We need the lower finger grip of a 20 g flying toy, which also serves as its foot. Measure heights from the face it stands on.

- A hardened steel spindle, 1.49 mm thick, stands on the axis. Its lower end has a 0.2 mm chamfer and must stop exactly 1.0 mm up. Two grooves, 0.6 mm wide and 0.095 mm deep, start 0.6 and 1.7 mm from that end. The grip must stay on it.
- A greased nylon sleeve, 3.7 mm across, turns round the spindle and rests on your part 7.6 mm up.
- A propeller turns from 8.2 mm up and blows air down past the grip.
- A guard ring, 41.5 mm inside, spins round it from 3.8 mm up.

A finger presses with 10 N anywhere on the face. The toy may fall 1.5 m, flat or slanted, and the spindle bends at about 420 N mm. We make 300,000 a year.

The grip has to hold a thin spindle for good, yet give way before it bends. Acetal suits both: it is springy and keeps a press fit. It is injection moulded.

The hole is 1.43 mm, 0.06 under the spindle, and grips over about 6 mm, where the plastic can creep into the grooves. At the bottom a 45 degree cone catches the spindle's chamfer and stops it at 1.0 mm. A 1 mm hole below lets the air out during pressing.

The central boss, 4.4 mm across at its top, rises to 7.6 mm as the greased sleeve's seat. The disc is 29 mm across with a 4.5 mm rim, so it passes through the guard ring with 6 mm to spare all round. Sixteen windows between eight spokes let the air through.

Along each spoke, on the inside, runs a rib 0.9 mm thick, whose top falls from 3 mm at the boss to 1.8 mm at the rim, so the rim yields first in a slanted landing. That softens the blow; a hard fall on the rim can still bend the spindle.

CAD program (CadQuery, mm):

```python
"""Lower cap. The spoked grip face lies on z = 0. The spindle's chamfer bottoms on a cone, which sets the end float."""

import cadquery as cq

SEAM = 15  # where the two halves of the toy's cage meet, above the floor; HUB_BOTTOM_H, LOWER_BEARING_H and GEAR_H count from it
HUB_BOTTOM_H = 2
SPINDLE_D, SPINDLE_CHAMFER, SPINDLE_PRESS = 1.49, 0.2, 0.06  # hardened and ground
FLANGE_T = 0.6
LOWER_BEARING_H = HUB_BOTTOM_H - FLANGE_T
GEAR_L = 8.6
THRUST_RING_T = 0.2
GEAR_H = LOWER_BEARING_H - THRUST_RING_T
CAP_WALL, CAP_BOSS_D, CAP_PIP, CAP_FLOOR = 1.1, 4.6, 1, 1
LOWER_CAP_D, LOWER_CAP_T, LOWER_CAP_SPOKES, LOWER_CAP_SPOKE, CAP_DIMPLE = 29, 4.5, 8, 1.2, 2
LOWER_CAP_RIB_T, LOWER_CAP_RIB_H = 0.9, (3, 1.8)
LOWER_CAP_WINDOWS = [(5.4, 8.4), (9.6, 13.1)]
LOWER_CAP_BOSS = SEAM + GEAR_H - GEAR_L


def turned(profile):
    """A solid of revolution from (radius, height) corners; a third number rounds that corner."""
    points = [corner[:2] for corner in profile]
    section = cq.Sketch().polygon(points + points[:1])
    for r, h, size in (corner for corner in profile if len(corner) == 3):
        section = section.vertices(cq.selectors.NearestToPointSelector((r, h, 0))).fillet(size).reset()
    return cq.Workplane("XZ").placeSketch(section).revolve(360, (0, 0, 0), (0, 1, 0))


def cap_windows(rings, spokes, spoke_w, corner, depth):
    """Arc-shaped openings between the rings and spokes of a cap."""
    windows = cq.Workplane("XY")
    for inner, outer in rings:
        windows = windows.union(cq.Workplane("XY").circle(outer).circle(inner).extrude(depth))
    spoke = cq.Workplane("XY").box(LOWER_CAP_D, spoke_w, 4 * depth)
    for i in range(spokes // 2):
        windows = windows.cut(spoke.rotate((0, 0, 0), (0, 0, 1), i * 360 / spokes))
    return windows.edges("|Z").fillet(corner)


r, boss, hole = LOWER_CAP_D / 2, CAP_BOSS_D / 2, (SPINDLE_D - SPINDLE_PRESS) / 2
cone = CAP_FLOOR - SPINDLE_D / 2 + SPINDLE_CHAMFER
rib = (
    cq.Workplane("XZ")
    .polyline([(boss - 0.3, 0.5), (r - 0.6, 0.5), (r - 0.6, LOWER_CAP_RIB_H[1]), (boss - 0.3, LOWER_CAP_RIB_H[0])])
    .close()
    .extrude(LOWER_CAP_RIB_T / 2, both=True)
)
cap = turned([(CAP_PIP / 2, 0.3), (CAP_DIMPLE / 2, 0), (r - 0.08, 0, 0.6), (r, LOWER_CAP_T), (r - CAP_WALL + 0.15, LOWER_CAP_T), (r - CAP_WALL + 0.05, CAP_WALL, 0.2),
              (boss + 0.05, CAP_WALL, 0.4), (boss - 0.1, LOWER_CAP_BOSS), (hole + 0.2, LOWER_CAP_BOSS), (hole, LOWER_CAP_BOSS - 0.35),
              (hole, cone + hole), (CAP_PIP / 2, cone + CAP_PIP / 2)])
for i in range(LOWER_CAP_SPOKES):
    cap = cap.union(rib.rotate((0, 0, 0), (0, 0, 1), i * 360 / LOWER_CAP_SPOKES))
cap = cap.cut(cap_windows(LOWER_CAP_WINDOWS, LOWER_CAP_SPOKES, LOWER_CAP_SPOKE, 0.5, CAP_WALL))

result = cap
```
